- Carries everything on a 49.5 g ducted quadcopter and shields its propellers.
- Datum: craft's centre on the floor; y to the nose, z up.
- Four motors at (±28.57, ±28.57), mounting faces at z 6.8: three M1.4 screws on a 6.6 mm circle, one opposite the leads. Shaft and 2.9 mm clip reach 1.4 mm below the face. Leads leave the front left motor at 300 degrees; the others mirror it.
- Propellers: 45 mm, tips at z 18.1 to 19.3, sinking about 1.1 mm at speed.
- Board: four dampers, 2.7 mm bore, 3.4 mm high when squeezed, undersides at z 13.9, on both axes 18.38 mm from the centre. 1.4 x 4 mm plastics screws enter from above.
- Pack: 16 x 7 x 65 mm, 14 g, centred, slid in from the rear by hand and held in a crash. A socket hangs above it to z 10.85, plugs beside it to z 10.1.
- Loads: 0.6 N thrust a motor; a 2 m fall, about 1 J.
- 50,000 a year.

The fall matters more than thrust, so the frame is one injection moulding in impact-copolymer PP, with no joints to loosen.

Each guard has a 47.8 mm bore, 1.4 mm clear of the propeller, and covers z 16.1 to 20.5, so the tips stay inside it even when they sink. Its mouth flares to 52.2 mm outside. Six struts, 1.6 mm wide, slope down to each motor seat and leave 2.4 mm under the resting tips. The leads pass between two of them. The seat's 3.9 mm bore clears the shaft clip.

Ties join neighbouring guards, and four 2.8 mm posts carry the dampers on shoulders.

The pack slides between rails about 16.3 mm apart. A sprung bed and two shoes leave 6.1 mm for its 7 mm height, so the bed yields 0.9 mm and grips. This cradle hangs from the front and rear posts only, so its force doesn't warp the guards. Lugs under the front guards stop the pack. Ribs have 0.6 degrees of draft.

The part in CadQuery (millimetres):

```python
"""Frame."""

import math
import cadquery as cq

DIAGONAL = 80.8
ARM = DIAGONAL / 2 / math.sqrt(2)
QUARTERS = (0, 90, 180, 270)
DUCT_BORE_R, DUCT_LIP_R, DUCT_SKIRT_R = 23.9, 26.1, 24.8
DUCT_TOP, DUCT_LIP_Z, DUCT_THROAT_Z, DUCT_WAIST_Z, DUCT_LOW = 20.5, 19.8, 18.7, 17.5, 16.1
STRUT_ANGLES = (36, 77, 158.5, 199.5, 279, 318)  # in the front left duct; the others are its mirror images
STRUT_W, STRUT_ROOT_R, STRUT_DEPTH = 1.6, 7.0, 1.6
SEAT_TOP, SEAT_T, SEAT_R, SEAT_BORE = 6.8, 1.4, 5.0, 3.9
LEAD_ANGLE = 300  # the front left motor's leads leave between its two inner struts
MOTOR_PCD, MOTOR_HOLE_ANGLES = 6.6, (60, 180, 300)  # 1102 motor mount: three M1.4 on 6.6, angles from the leads
MOTOR_SCREW_CLEAR = 1.6
OUTER_TIE_AT, TIE_R, TIE_W = 38.2, 11.0, 1.2
INNER_TIE_AT, EYELET_AT, EYELET_D, EYELET_BORE, EYELET_BLEND = 24.5, 23.75, 2.8, 1.0, 0.8
TIE_TOP, TIE_LOW = 20.3, 18.1
POST_SQUARE = 26.0  # whoop board pattern, 26 x 26, turned 45 degrees
POST_AT = POST_SQUARE / math.sqrt(2)
POST_D, POST_PILOT, SHOULDER_D = 2.8, 1.1, 4.8
BAR_LOW, BAR_TOP, BAR_W = 12.4, 13.9, 1.3
RIB_DRAFT = 0.6
PACK_W, PACK_H, PACK_L, PACK_PLAY = 16.0, 7.0, 65.0, 0.1
RAIL_W, RAIL_H, RAIL_TO, LEG_W, FLARE, FLARE_L = 1.6, 3.5, 9.8, 3.0, 0.7, 1.5
RAIL_AT = (PACK_W + PACK_PLAY + RAIL_W) / 2
STRAP_T, STRAP_W, STRAP_PITCH, STRAP_LOW = 1.0, 3.8, 5.2, 0.4
BED_W, BED_Z, BED_TRAVEL, CREST_AT, TONGUE_AT, TONGUE_TIP = 6.0, 2.6, 0.9, -2.5, -8.2, -9.3
SHOE_Z, SHOE_T, SHOE_FROM, SHOE_TO = BED_Z - BED_TRAVEL + PACK_H, 1.5, 14.0, 17.4
HORN_AT, HORN_RISE, HEEL_RISE, SLEEVE_D, SLEEVE_BORE = 10.0, 2.3, 2.6, 5.0, 2.8
SHOE_PLAN = [(3.9, SHOE_TO), (5.7, SHOE_FROM), (RAIL_AT + 0.6, RAIL_TO - 0.1), (RAIL_AT + 0.6, 7.9), (6.2, 7.9), (4.5, 10.5), (3.7, 12.5), (1.0, 15.2)]  # the USB plug passes between the horns
STOP_LOW, STOP_L, STOP_R = 5.4, 6.0, 25.2
BOARD_T = 1.0
DAMPER_FLANGE = 1.2
BOARD_LOW = BAR_TOP + DAMPER_FLANGE
BOARD_TOP = BOARD_LOW + BOARD_T
POST_TOP = BOARD_TOP + DAMPER_FLANGE


def both(x, y):
    return [(x, y), (-x, y)]


def mirrored(half):
    """A closed outline from its right half."""
    return half + [(-x, y) for x, y in half[::-1] if x]


def about_z(body, angle):
    return body.rotate((0, 0, 0), (0, 0, 1), angle)


def turned(points):
    """A body of revolution about z from (radius, height) corners."""
    return cq.Workplane("XZ").polyline(points).close().revolve(360, (0, 0, 0), (0, 1, 0))


def rib(outline, width, top, corner=0.0, draft=RIB_DRAFT):
    """A rib in the plane XZ, so wide at the height top, and drafted downward."""
    low = min(z for _, z in outline) - 1
    lean = math.tan(math.radians(draft))
    web = cq.Workplane("XZ").polyline(outline).close().extrude(width, both=True)
    if corner:
        web = web.edges("|Y").filter(lambda e: e.Center().z < low + 6).fillet(corner)
    wedge = (
        cq.Workplane("YZ")
        .polyline(mirrored([(width / 2 - lean * (top - low), low), (width / 2 + lean, top + 1)]))
        .close()
        .extrude(2 * ARM, both=True)
    )
    return web.intersect(wedge)


def strut():
    """A straight strut along x, from the seat up into the ring."""
    w, c = STRUT_W / 2, 0.25
    sections = []
    for r, top, depth in ((STRUT_ROOT_R, SEAT_TOP, SEAT_T), (DUCT_SKIRT_R - 0.15, DUCT_LOW + STRUT_DEPTH / 2, STRUT_DEPTH)):
        low = top - depth
        half = [(w - c, low), (w, low + c), (w, top - c), (w - c, top)]
        sections.append(cq.Workplane("YZ", origin=(r, 0, 0)).polyline(mirrored(half)).close().val())
    return cq.Workplane(obj=cq.Solid.makeLoft(sections, True))


def duct():
    """The front left duct about its own axis: ring with a flared mouth, six struts and the motor seat."""
    guard = (
        cq.Workplane("XZ")
        .moveTo(DUCT_BORE_R + 0.05, DUCT_THROAT_Z)
        .lineTo(DUCT_BORE_R, DUCT_LOW)
        .lineTo(DUCT_SKIRT_R, DUCT_LOW)
        .lineTo(DUCT_SKIRT_R + 0.05, DUCT_WAIST_Z)
        .radiusArc((DUCT_LIP_R, DUCT_LIP_Z - 0.25), 2.6)
        .lineTo(DUCT_LIP_R, DUCT_TOP - 0.45)
        .radiusArc((DUCT_LIP_R - 0.45, DUCT_TOP), -0.45)
        .lineTo(DUCT_SKIRT_R, DUCT_TOP)
        .radiusArc((DUCT_BORE_R + 0.05, DUCT_THROAT_Z), -2.6)
        .close()
        .revolve(360, (0, 0, 0), (0, 1, 0))
    )
    level = cq.Workplane("XY", origin=(0, 0, SEAT_TOP))
    seat = level.circle(SEAT_R).extrude(-SEAT_T)
    root = level.center(STRUT_ROOT_R / 2, 0).rect(STRUT_ROOT_R, STRUT_W).extrude(-SEAT_T)
    for angle in STRUT_ANGLES:
        seat = seat.union(about_z(root, angle))
    seat = (
        seat.edges("|Z")
        .filter(lambda e: math.hypot(e.Center().x, e.Center().y) < SEAT_R + 0.1 and abs(e.Center().y) > 0.1)
        .fillet(0.9)
    )
    seat = seat.cut(level.circle(SEAT_BORE / 2).extrude(-SEAT_T))
    seat = seat.cut(
        level.polarArray(MOTOR_PCD / 2, LEAD_ANGLE + MOTOR_HOLE_ANGLES[0], 360, 3)
        .circle(MOTOR_SCREW_CLEAR / 2)
        .extrude(-SEAT_T)
    )
    guard = guard.union(seat)
    bar = strut()
    for angle in STRUT_ANGLES:
        guard = guard.union(about_z(bar, angle))
    return guard


def bridge():
    """What joins two ducts, drawn at the nose: outer tie, inner tie with its eyelet, and the board post on its bar."""
    height = TIE_TOP - TIE_LOW
    level = cq.Workplane("XY", origin=(0, 0, TIE_LOW))

    # the eyelet blends into the tie's inner edge
    edge = INNER_TIE_AT - TIE_W / 2
    drop = EYELET_AT - (edge - EYELET_BLEND)
    reach = math.sqrt((EYELET_D / 2 + EYELET_BLEND) ** 2 - drop**2)
    share = EYELET_D / 2 / (EYELET_D / 2 + EYELET_BLEND)
    touch_x, touch_y = reach * share, EYELET_AT - drop * share
    span = (
        level.moveTo(5, edge + 3)
        .lineTo(5, edge)
        .lineTo(reach, edge)
        .radiusArc((touch_x, touch_y), -EYELET_BLEND)
        .threePointArc((0, EYELET_AT - EYELET_D / 2), (-touch_x, touch_y))
        .radiusArc((-reach, edge), -EYELET_BLEND)
        .lineTo(-5, edge)
        .lineTo(-5, edge + 3)
        .close()
        .extrude(height)
        .cut(level.center(0, EYELET_AT).circle(EYELET_BORE / 2).extrude(height))
        .cut(level.center(0, INNER_TIE_AT + TIE_R).circle(TIE_R - TIE_W / 2).extrude(height))  # its outer side is hollow
    )
    outer = (
        level.center(0, OUTER_TIE_AT + TIE_R)
        .circle(TIE_R + TIE_W / 2)
        .circle(TIE_R - TIE_W / 2)
        .extrude(height)
        .intersect(level.center(0, OUTER_TIE_AT).rect(14, 8).extrude(height))
    )
    hanger = [(4.9, BAR_LOW), (6.3, DUCT_LOW), (6.8, DUCT_LIP_Z + 0.2), (4.15, DUCT_LIP_Z + 0.2), (3.8, BAR_TOP)]
    stay = [(POST_AT + 2, BAR_LOW), (22.2, BAR_LOW), (23.0, TIE_LOW), (23.0, TIE_TOP - 0.3), (22.0, TIE_TOP - 0.3), (21.7, BAR_TOP + 2.6), (21.3, BAR_TOP), (POST_AT + 2, BAR_TOP)]
    post = turned([(0, BAR_LOW), (SHOULDER_D / 2, BAR_LOW), (SHOULDER_D / 2, BAR_TOP), (POST_D / 2, BAR_TOP), (POST_D / 2 - 0.04, POST_TOP - 0.25), (POST_D / 2 - 0.25, POST_TOP), (0, POST_TOP)])
    return (
        span.union(outer)
        .union(rib(mirrored(hanger), BAR_W + 0.1, DUCT_LIP_Z).translate((0, POST_AT, 0)))
        .union(about_z(rib(stay, 1.1, DUCT_LIP_Z), 90))
        .union(post.translate((0, POST_AT, 0)))
        .cut(cq.Workplane("XY").pushPoints(both(ARM, ARM)).circle(DUCT_SKIRT_R - 0.1).extrude(DUCT_TOP))
    )


def under_bed(drop=0.0):
    """All that lies under the cradle's floor, or so far below its top: the straps rise from the rails to the bed, whose tongue dips to the rear."""
    edge, crest = STRAP_LOW + STRAP_T - drop, BED_Z - drop
    across = (
        cq.Workplane("XZ")
        .polyline(mirrored([(BED_W / 2, crest), (PACK_W / 2, edge), (15, edge), (15, -5)]))
        .close()
        .extrude(15, both=True)
    )
    along = (
        cq.Workplane("YZ")
        .polyline([(15, crest), (CREST_AT, crest), (TONGUE_AT, edge), (-15, edge), (-15, -5), (15, -5)])
        .close()
        .extrude(15, both=True)
    )
    return across.intersect(along)


def cradle():
    """Two rails, and three straps that carry the bed."""
    top = SHOE_Z + HORN_RISE + SHOE_T
    side = [(RAIL_TO - 0.4, 0), (RAIL_TO, top), (RAIL_TO - LEG_W, top), (RAIL_TO - LEG_W - 0.8, RAIL_H)]

    bed = (
        cq.Workplane("XY")
        .center(0, (TONGUE_TIP + STRAP_PITCH) / 2)
        .rect(BED_W, STRAP_PITCH - TONGUE_TIP)
        .extrude(BED_Z)
    )
    floor = (
        cq.Workplane("XY")
        .pushPoints([(0, -STRAP_PITCH), (0, 0), (0, STRAP_PITCH)])
        .rect(2 * RAIL_AT, STRAP_W)
        .extrude(BED_Z)
        .union(bed)
        .edges("|Z")
        .filter(lambda e: abs(e.Center().x) < BED_W)
        .fillet(0.6)
        .intersect(under_bed())
        .cut(under_bed(STRAP_T))
    )
    edge = STRAP_LOW + STRAP_T
    bevel = (
        cq.Workplane("YZ")
        .polyline([(TONGUE_AT - 4, edge - 2), (TONGUE_AT + 4, edge + 2), (TONGUE_AT - 4, edge + 2)])
        .close()
        .extrude(BED_W, both=True)
    )
    floor = floor.cut(bevel)  # the tongue's tip is bevelled

    rail = about_z(rib(mirrored(side), RAIL_W, top, corner=1.5), 90)
    cage = rail.translate((RAIL_AT, 0, 0)).union(rail.translate((-RAIL_AT, 0, 0)))
    # the rear legs flare toward the mouth
    mouth = (
        cq.Workplane("XY")
        .polyline(mirrored([(PACK_W / 2 + 0.15, FLARE_L - side[0][0]), (PACK_W / 2 + 0.15 + 2 * FLARE, -FLARE_L - side[0][0])]))
        .close()
        .val()
    )
    rise = cq.Vector(0, side[0][0] - RAIL_TO, top).normalized() * (SHOE_Z + HORN_RISE)
    return cage.cut(cq.Workplane(obj=cq.Solid.extrudeLinear(mouth, [], rise))).union(floor)


def shoe():
    """A flat shoe on a sleeve under a post, drawn at the nose. Its two horns rise to the rails, and lead the pack's end under it."""
    sole = [(0, SHOE_Z + HORN_RISE), (HORN_AT, SHOE_Z + HORN_RISE), (SHOE_FROM, SHOE_Z), (POST_AT, SHOE_Z)]
    side = (
        cq.Workplane("YZ")
        .polyline(sole + [(y, z + SHOE_T) for y, z in sole[::-1]])
        .close()
        .extrude(PACK_W, both=True)
        .edges("|X")
        .filter(lambda e: abs(e.Center().y - SHOE_FROM) < 0.1)
        .fillet(3)
    )
    pad = (
        cq.Workplane("XY")
        .polyline(mirrored(SHOE_PLAN))
        .close()
        .extrude(BAR_TOP)
        .edges("|Z")
        .filter(lambda e: abs(e.Center().x) < RAIL_AT)
        .fillet(0.8)
        .intersect(side)
    )
    rings = [
        cq.Workplane("XY", origin=(0, POST_AT - lean, z)).circle(d / 2).val()
        for z, d, lean in ((SHOE_Z, SLEEVE_D - 1, 0.15), (SHOE_Z + 1, SLEEVE_D, 0.15), (BAR_TOP, SLEEVE_D, 0))  # the sleeve leans for draft
    ]
    sleeve = cq.Workplane(obj=cq.Solid.makeLoft(rings, True))
    heel = [(POST_AT + 1.5, SHOE_Z), (POST_AT + 1.9, SHOE_Z), (22.1, SHOE_Z + HEEL_RISE), (22.2, BAR_LOW), (POST_AT + 1.5, BAR_LOW)]
    bore = cq.Solid.makeCone(SLEEVE_BORE / 2, SLEEVE_BORE / 2 - 0.1, BAR_LOW - SHOE_Z, cq.Vector(0, POST_AT, SHOE_Z))
    return pad.union(sleeve).union(about_z(rib(heel, 1.1, DUCT_LIP_Z), 90)).cut(cq.Workplane(obj=bore))


def pack_stops():
    """Each front duct's skirt runs down in a lug, which the pack's end meets."""
    end = PACK_L / 2
    skirt = turned([(DUCT_BORE_R + 0.15, STOP_LOW), (STOP_R - 0.2, STOP_LOW), (STOP_R, DUCT_LIP_Z), (DUCT_SKIRT_R - 0.25, DUCT_LIP_Z), (DUCT_BORE_R, DUCT_LOW)])
    lugs = skirt.translate((ARM, ARM, 0)).union(skirt.translate((-ARM, ARM, 0)))
    side = (
        cq.Workplane("YZ")
        .polyline([(end + 0.1, STOP_LOW), (end + 2, STOP_LOW), (end + STOP_L, DUCT_LOW), (end + STOP_L + 0.1, DUCT_LIP_Z), (end - 0.2, DUCT_LIP_Z)])
        .close()
        .extrude(PACK_W, both=True)
    )
    return lugs.intersect(side)


def make_frame():
    left = duct().translate((-ARM, ARM, 0))
    frame = left.mirror("YZ", union=True).mirror("XZ", union=True)
    span = bridge()
    for angle in QUARTERS:
        frame = frame.union(about_z(span, angle))
    pad = shoe()
    for body in (pad, about_z(pad, 180), cradle(), pack_stops()):
        frame = frame.union(body)
    pilot = cq.Workplane(
        obj=cq.Solid.makeCone(POST_PILOT / 2 - 0.03, POST_PILOT / 2 + 0.02, POST_TOP - BAR_LOW, cq.Vector(POST_AT, 0, BAR_LOW))
    )
    for angle in QUARTERS:
        frame = frame.cut(about_z(pilot, angle))
    return frame


result = make_frame()
```
